- The last swinging link of a welding robot: a gearbox that carries the tool's reducer.
- Datum: bending axis at mid-width; x to the tool, y left, z up (mm).
- Swings 85° up and 135° down between cheeks at y ±34. The fork's root is 99 behind the axis; the cheeks' round ends reach 55 from it. The right cheek's rim has a zero notch, 5 wide, 25° above x with the wrist straight.
- Right: bending reducer's output, 56 across, face at y −22, eight M4 on a 44 circle. Its still case is 88 across, up to y −25.
- Left: gear lid at y 23.5.
- Spur gears on y at z 0, 30, 60. Bearings 19 × 5 from y 9 (z 0) and y −29 (z 60); 13 × 5 from y 9 (z 30).
- Front, axis z 60: reducer with 60 × 12 pilot, face at x 98, M5 on a 60 square. Input shaft's 30 mm bearings start at x 24.
- 70 N m peak; gears greased from outside.
- 600 yearly.

Most of this part is bearing seats that must agree with each other, inside a shape that just swings through a fork. A sand casting in A356 gives the outside, lying on its side. The seats are milled.

All gear bearings are bored from the left in one set-up, so the 30 mm centre distances don't depend on turning the part over. The front is one set-up too: the 60 mm pilot and the 30 mm bearing seat share an axis, which keeps the input shaft true to the reducer.

Between the cheeks the cast sides lie at ±32 and clear each by 2 mm. The nose is 80 mm wide, more than the gap, but stays outside the cheeks' rims by at least 12 mm through the whole swing. The upper hub has a 37 mm radius, so it reaches 97 from the bending axis and passes the fork's root by 2. On the right, a 91 mm recess clears the reducer's still case. Two M8 ports, above and below, let the gears be greased without opening the lid.

The part in build123d (millimetres):

```python
"""Wrist body."""

import functools
import itertools
import math
from collections import namedtuple
from build123d import *

WRIST_OFFSET = 60
UP, DOWN = Vector(0, 0, 1), Vector(0, 0, -1)
FRONT, BACK = Vector(1, 0, 0), Vector(-1, 0, 0)
LEFT, RIGHT = Vector(0, 1, 0), Vector(0, -1, 0)
DRAFT = 1.5  # of most faces of the sand castings
STOCK, SIDE_STOCK = 2, 4  # left on their machined faces; more at the parting of those that have draft
LEAD = 0.5  # chamfer at the mouth of a seat
EDGE_BREAK = 0.3  # chamfer on the cut edges that a hand meets; small pieces are tumbled instead
DOWEL_PLAY = 0.02  # a dowel is tight in one piece and slides in the other
PITCH = {3: 0.5, 4: 0.7, 5: 0.8, 6: 1, 8: 1.25, 10: 1.5, 12: 1.75, 16: 2, 20: 1.5}  # M20 x 1.5 is the thread of panel fittings, EN 60423
CLEARANCE = {3: 3.4, 4: 4.5, 5: 5.5, 6: 6.6, 8: 9, 10: 11, 12: 13.5, 16: 18}
COUNTERBORE = {3: 6.5, 4: 8, 5: 10, 6: 11, 8: 15, 10: 18, 12: 20}
PLUG_PITCH, PLUG_LONG = 1, 8  # taper plugs of the grease ways, DIN 906
ZERO_BLADE = 5  # width of the notches that mark each axis' zero


def sin(degrees):
    return math.sin(math.radians(degrees))


def cos(degrees):
    return math.cos(math.radians(degrees))


def plane(at, way):
    """The plane through a point that looks along way."""
    return Plane(origin=at, x_dir=(0, 1, 0) if abs(way.X) > 1e-6 else (1, 0, 0), z_dir=way)


def on(at, way):
    return Location(plane(at, way))


def spots(at, way, pairs):
    return [plane(at, way).from_local_coords(pair) for pair in pairs]


def ring(at, way, circle, count, start=0):
    return spots(at, way, [(circle / 2 * cos(start + 360 * k / count), circle / 2 * sin(start + 360 * k / count)) for k in range(count)])


def grid(at, way, across, along):
    return spots(at, way, [(u * across / 2, v * along / 2) for u in (-1, 1) for v in (-1, 1)])


def corners(points):
    """The outline of a polygon (u, v, corner radius)."""
    circles = []
    for a, b, c in zip(points[-1:] + points, points, points[1:] + points[:1]):
        p, q = (Vector(*a[:2]) - Vector(*b[:2])).normalized(), (Vector(*c[:2]) - Vector(*b[:2])).normalized()
        centre = Vector(*b[:2]) + (p + q) * (b[2] / abs(p.cross(q).Z))
        circles.append((centre.X, centre.Y, math.copysign(b[2], q.cross(p).Z)))
    return circles


def oblong(w, h, r, u=0, v=0):
    return [(u + a * (w / 2 - r), v + b * (h / 2 - r), r) for a, b in ((-1, -1), (1, -1), (1, 1), (-1, 1))]


def swung(circles, angle, scale=1):
    return [(scale * (u * cos(angle) - v * sin(angle)), scale * (u * sin(angle) + v * cos(angle)), scale * r) for u, v, r in circles]


def flipped(circles):
    return [(u, -v, r) for u, v, r in circles[::-1]]


def arcs(circles):
    """For each circle of an outline: where its arc starts, its middle and its end."""
    ways = [math.degrees(math.atan2(b[1] - a[1], b[0] - a[0]) + math.asin((a[2] - b[2]) / math.dist(a[:2], b[:2]))) for a, b in zip(circles, circles[1:] + circles[:1])]
    found = []
    for (u, v, r), come, go in zip(circles, ways[-1:] + ways, ways):
        turn = (go - come) % 360 if r >= 0 else -((come - go) % 360)
        found.append([(u + r * sin(come + turn * f), v - r * cos(come + turn * f)) for f in (0, 0.5, 1)])
    return found


def outline(circles):
    bends, edges = arcs(circles), []
    for (start, middle, end), following in zip(bends, bends[1:] + bends[:1]):
        if math.dist(start, end) > 1e-6:
            edges.append(Edge.make_three_point_arc(start, middle, end))
        edges.append(Edge.make_line(end, following[0]))
    return Face(Wire(edges))


def slab(circles, at, way, high, draft=0, edge=0):
    """An outline extruded along way, with draft, and with its far edge rounded. Seen from the left, v still points up."""
    base = plane(at, way)
    with BuildPart() as body:
        extrude(base * outline(flipped(circles) if way in (LEFT, DOWN) else circles), amount=high, dir=way, taper=draft)
        if edge:
            fillet(body.faces().sort_by(Axis(at, way))[-1].edges(), edge)
    return body.part


def parted(circles, at, way, high, low, edge=0):
    """A slab with draft to both sides of the parting plane."""
    return slab(circles, at, way, high, DRAFT, edge) + slab(circles, at, -way, low, DRAFT, edge)


def turned(profile, at=(0, 0, 0), way=UP):
    """A profile of (radius, height) or (radius, height, corner radius), revolved about way."""
    with BuildPart() as body:
        with BuildSketch(Plane.XZ) as section:
            Polygon(*[p[:2] for p in profile], align=None)
            for p in profile:
                if len(p) > 2:
                    fillet(section.vertices().sort_by_distance(p[:2])[0], p[2])
        revolve(axis=Axis.Z)
    return on(at, way) * body.part


def plug(d, at, way, length, draft=DRAFT):
    return Solid.make_cone(d / 2, d / 2 - length * math.tan(math.radians(draft)), length, plane(at, way))


def block(x0, x1, y0, y1, z0, z1):
    return Solid.make_box(x1 - x0, y1 - y0, z1 - z0, Plane((x0, y0, z0)))


def roof(at, way, pull):
    """What lies beyond the stock of a face that is to be machined, with draft to both sides of the parting."""
    top, slope = Vector(at) + way * SIDE_STOCK, math.tan(math.radians(1))
    side = Face(Wire.make_polygon([top + pull * v + way * h for v, h in ((0, 0), (200, -200 * slope), (200, 20), (-200, 20), (-200, -200 * slope))]))
    return Solid.extrude(Pos(way.cross(pull) * -300) * side, way.cross(pull) * 600)


Screws = namedtuple("Screws", "points way m length grip standard", defaults=("ISO4762",))
Facing = namedtuple("Facing", "at way w h high")
Seat = namedtuple("Seat", "at way d high mouth island", defaults=(0, 0))
Mouth = namedtuple("Mouth", "at way d")  # the lead-in of a seat that is bored from the other side
Pocket = namedtuple("Pocket", "at way shape high")
Undercuts = namedtuple("Undercuts", "at way toward floor wide")  # screw seats behind a flange: toward each of some points, and from floor outward
Rim = namedtuple("Rim", "at way openings outline", defaults=((0, 0), True))  # the broken edges of a face: its openings between two mean diameters, and its outline
Holes = namedtuple("Holes", "points way d depth kind fine lead", defaults=("drill", 0, 0))  # drill, sink (it ends in the drill's point), flat, ream, bottom (reamed down to the point) or tap; the pitch of a fine thread; a countersunk mouth


def pitch_of(holes):
    return holes.fine or PITCH[holes.d]


def feet(screws):
    return [Vector(p) - screws.way * screws.grip for p in screws.points]


def tapped(screws, depth=0):
    return Holes(feet(screws), screws.way, screws.m, depth or screws.length - screws.grip + 2, "tap")


def cleared(screws, sunk=0):
    return Holes([Vector(p) + screws.way * sunk for p in screws.points], screws.way, CLEARANCE[screws.m], screws.grip + sunk + 0.5)


def counterbored(screws, sunk):
    return Holes([Vector(p) + screws.way * sunk for p in screws.points], screws.way, COUNTERBORE[screws.m], sunk, "flat")


def dowel_holes(points, way, dowel, slides=False):
    """For half of a dowel (diameter, length) each; the points lie on the joint's face."""
    return Holes(points, way, dowel[0] + DOWEL_PLAY * slides, dowel[1] / 2 + slides, "ream")


def grease_port(at, way, m, deep, bore=0):
    """A grease way, and the thread of its plug."""
    return [Holes([Vector(at)], way, bore or m - 3, deep, "sink"), Holes([Vector(at)], way, m, PLUG_LONG + 4, "tap", PLUG_PITCH)]


def zero_notch(at, way, angle, rim, deep=6):
    """Half of an axis' zero mark: at zero a blade drops into the notches of both links."""
    return Pocket(Vector(at) - way * deep, way, swung(oblong(18, ZERO_BLADE, 2.4, rim + 6), angle), deep + STOCK + 0.5)


def swept(cut):
    """What a feature takes away."""
    if isinstance(cut, Facing):
        return [plane(cut.at, cut.way) * block(-cut.w / 2, cut.w / 2, -cut.h / 2, cut.h / 2, 0, cut.high)]
    if isinstance(cut, Pocket):
        return [slab(cut.shape, cut.at, cut.way, cut.high)]
    if isinstance(cut, Mouth):
        return [plug(cut.d + 2 * LEAD, cut.at, -cut.way, 2 * LEAD, 45)]
    if isinstance(cut, Undercuts):
        return [Plane(cut.at, x_dir=p - Vector(cut.at), z_dir=cut.way) * block(cut.floor, cut.floor + 20, -50, 50, -cut.wide, 0) for p in cut.toward]
    if isinstance(cut, Seat):
        r, inner = cut.d / 2, cut.island / 2
        wall = [(r, cut.mouth - LEAD), (r + LEAD, cut.mouth), (r + LEAD, cut.mouth + 0.01), (r, cut.mouth + 0.01)] if cut.mouth else []
        return [turned([(inner, 0), (r, 0), *wall, (r, cut.high), (inner, cut.high)], cut.at, cut.way)]
    over, point = (STOCK + 0.3, 0.3 * cut.d) if cut.kind in ("sink", "bottom") else (0.3, 0)
    profile = [(0, over), (cut.d / 2, over), (cut.d / 2, -cut.depth), (0, -cut.depth - point)]
    if cut.kind in ("tap", "ream"):  # the drill goes on below the thread or the reamed length
        r, deep = ((cut.d - pitch_of(cut)) / 2, cut.depth + 2.5 * pitch_of(cut)) if cut.kind == "tap" else (cut.d / 2 - 0.1, cut.depth + 1)
        profile[3:] = [(r, -cut.depth), (r, -deep), (0, -deep - 0.36 * r)]
    if cut.lead:
        profile[1:2] = [(cut.d / 2 + cut.lead + over, over), (cut.d / 2, -cut.lead)]
    hole = turned(profile)
    return [on(p, cut.way) * hole for p in cut.points]


def rim_faces(skin, rim):
    return [each for each in skin if each.is_planar and abs((each.center() - rim.at).dot(rim.way)) < 0.01 and each.normal_at().dot(rim.way) > 0.999]


def rim_edges(skin, rim):
    """Among the faces of a part: those edges of the rim from which a side falls away."""
    wires = [wire for flat in rim_faces(skin, rim) for wire in [flat.outer_wire()] * rim.outline + [w for w in flat.inner_wires() if rim.openings[0] < w.length / math.pi < rim.openings[1]]]
    found = [edge for wire in wires for edge in wire.edges()]
    return [edge for side in skin for edge in side.edges() if edge in found and side.distance_to(edge @ 0.5 - rim.way * EDGE_BREAK) < EDGE_BREAK / 2]


def machine(cuts):
    """Takes the features off the part that is being built. Rims that follow each other are broken at once, since they may meet."""
    for kind, run in itertools.groupby(cuts, type):
        if kind is Rim:
            chamfer(list(dict.fromkeys(edge for rim in run for edge in rim_edges(faces(), rim))), EDGE_BREAK)
        else:
            for cut in run:
                add(swept(cut), mode=Mode.SUBTRACT)


Washer = namedtuple("Washer", "bore outside thick")
SHAFT_SHIM = Washer(22, 29.9, 0.5)
Bearing = namedtuple("Bearing", "bore outside width")
B686 = Bearing(6, 13, 5)
B6800 = Bearing(10, 19, 5)
B6200 = Bearing(10, 30, 9)
Gear = namedtuple("Gear", "module teeth")
FORK_HIGH = 55
CHEEK_IN = 34
BEND_MARK = 25  # the angle of axis 5's zero mark
BEND_OD = 88
BEND_OUTPUT = 56
BEND_OUT = 12
HUB, CROSS_HUB, WRIST_HALF, WRIST_LID, NOSE, NOSE_FACE = 43, 37, 33, 23.5, 80, 98
WRIST_CAST = CHEEK_IN - 2  # its cast sides run between the cheeks
WRIST_PROFILE = [(0, 0, HUB), (84, 36, 12), (84, 85, 12), (0, WRIST_OFFSET, CROSS_HUB)]
SPUR = Gear(1, 24)
IDLER = Gear(1, 36)
IDLER_AT = Vector(0, 0, SPUR.module * (SPUR.teeth + IDLER.teeth) / 2)
SPUR_FLOOR = 14
MITRE_BACK = 24  # mounting distance
BEND_FACE = BEND_OUT - CHEEK_IN
BEND_OUTPUT_SCREWS = Screws(ring((0, BEND_FACE + 10, 0), LEFT, 44, 8, 22.5), LEFT, 4, 16, 10)
GEAR_LID_SCREWS = Screws([Vector(x, WRIST_HALF - 3.5, z) for x, z in ((-38.5, 0), (0, -38.5), (38.5, 0), (-23, 83), (23, 83))], LEFT, 3, 12, WRIST_HALF - 3.5 - WRIST_LID)
GEAR_LID_DOWELS, GEAR_LID_DOWEL = [Vector(-32, WRIST_LID, 34), Vector(32, WRIST_LID, 34)], (4, 10)
TWIST_PILOT = 60
TWIST_FLANGE = 7
NOSE_AT = Vector(NOSE_FACE, 0, WRIST_OFFSET)
NOSE_CAP = 11
NOSE_SCREWS = Screws(grid(NOSE_AT + FRONT * (TWIST_FLANGE + NOSE_CAP), FRONT, 60, 60), FRONT, 5, 30, TWIST_FLANGE + NOSE_CAP)
TWIST_PILOT_LONG = 12
END_FLOAT = 0.1
TWIST_BEARINGS = (MITRE_BACK, NOSE_FACE - TWIST_PILOT_LONG - END_FLOAT - SHAFT_SHIM.thick - B6200.width)
CROSS = Vector(0, 0, WRIST_OFFSET)
WRIST_PORTS = [grease_port(CROSS + UP * CROSS_HUB, UP, 8, 24), grease_port((8.4, 4, -HUB), DOWN, 8, 21)]  # over the mitre gears, and under the drive gear
WRIST_CUTS = [
    Seat((0, BEND_FACE - 2, 0), RIGHT, BEND_OD + 3, WRIST_HALF + BEND_FACE), Seat((0, BEND_FACE, 0), RIGHT, BEND_OUTPUT + 0.02, 3, 2), zero_notch((0, -WRIST_CAST, 0), RIGHT, BEND_MARK, FORK_HIGH, 3),
    Pocket((0, WRIST_LID, 0), LEFT, oblong(104, 164, 11, -7, 27), WRIST_HALF - WRIST_LID + 1),
    Seat((0, SPUR_FLOOR, 0), LEFT, 56, WRIST_LID - SPUR_FLOOR + 0.5), Seat(IDLER_AT + LEFT * SPUR_FLOOR, LEFT, 42, WRIST_LID - SPUR_FLOOR + 0.5),
    *[cut for at, size in ((Vector(), B6800), (IDLER_AT, B686)) for floor in [at + LEFT * (SPUR_FLOOR - size.width)] for cut in (
        Seat(floor, LEFT, size.outside, size.width + 1, size.width), Seat(floor + RIGHT, LEFT, size.outside - 3, 2))],
    Seat(CROSS + RIGHT * (MITRE_BACK - 1), LEFT, 31, MITRE_BACK + WRIST_LID),
    Seat(CROSS + RIGHT * (MITRE_BACK + B6800.width), LEFT, B6800.outside, B6800.width + 2, B6800.width + 1), Seat(CROSS + RIGHT * (MITRE_BACK + B6800.width + 0.5), LEFT, 16, 1),
    counterbored(BEND_OUTPUT_SCREWS, SPUR_FLOOR - BEND_FACE - BEND_OUTPUT_SCREWS.grip), cleared(BEND_OUTPUT_SCREWS), tapped(GEAR_LID_SCREWS, 7), dowel_holes(GEAR_LID_DOWELS, LEFT, GEAR_LID_DOWEL),
    Facing(NOSE_AT, FRONT, 90, 90, SIDE_STOCK + 0.5),
    Seat(NOSE_AT + BACK * 13, FRONT, TWIST_PILOT + 0.02, 14, 13),
    Seat(CROSS + FRONT * 6, FRONT, 28, NOSE_FACE - 13 - 5),
    Seat(CROSS + FRONT * TWIST_BEARINGS[0], FRONT, B6200.outside, NOSE_FACE - 12 - TWIST_BEARINGS[0], NOSE_FACE - 13 - TWIST_BEARINGS[0]), tapped(NOSE_SCREWS),
]
WRIST_JIG_HOLES = [holes for port in WRIST_PORTS for holes in port]


def nose_section(half):
    return corners([(0, -half - 0.4, 150), (half, -half + 0.4, 12), (half, half - 0.4, 12), (0, half + 0.4, 150), (-half, half - 0.4, 12), (-half, -half + 0.4, 12)])


@functools.cache
def wrist_casting():
    with BuildPart() as outer:
        add(parted(WRIST_PROFILE, (0, 0, 0), LEFT, WRIST_CAST, WRIST_CAST, 2))
        add(slab(nose_section(NOSE / 2), CROSS + FRONT * 78, FRONT, NOSE_FACE + 5 - 78))
        add(slab(nose_section(NOSE / 2), CROSS + FRONT * 78, BACK, 14, 35))
        add(roof(NOSE_AT, FRONT, LEFT), mode=Mode.SUBTRACT)
        add([plug(52, (0, WRIST_HALF, 0), RIGHT, WRIST_HALF - SPUR_FLOOR - STOCK, 3), plug(70, (0, -WRIST_HALF, 0), LEFT, WRIST_HALF + BEND_FACE - 4, 3)], mode=Mode.SUBTRACT)
    return outer.part, []


casting = wrist_casting()
cuts = WRIST_CUTS + WRIST_JIG_HOLES

outer, rooms = casting
with BuildPart() as piece:
    add(outer)
    for room in rooms:
        add(room, mode=Mode.SUBTRACT)
    machine(cuts)

result = piece.part
```
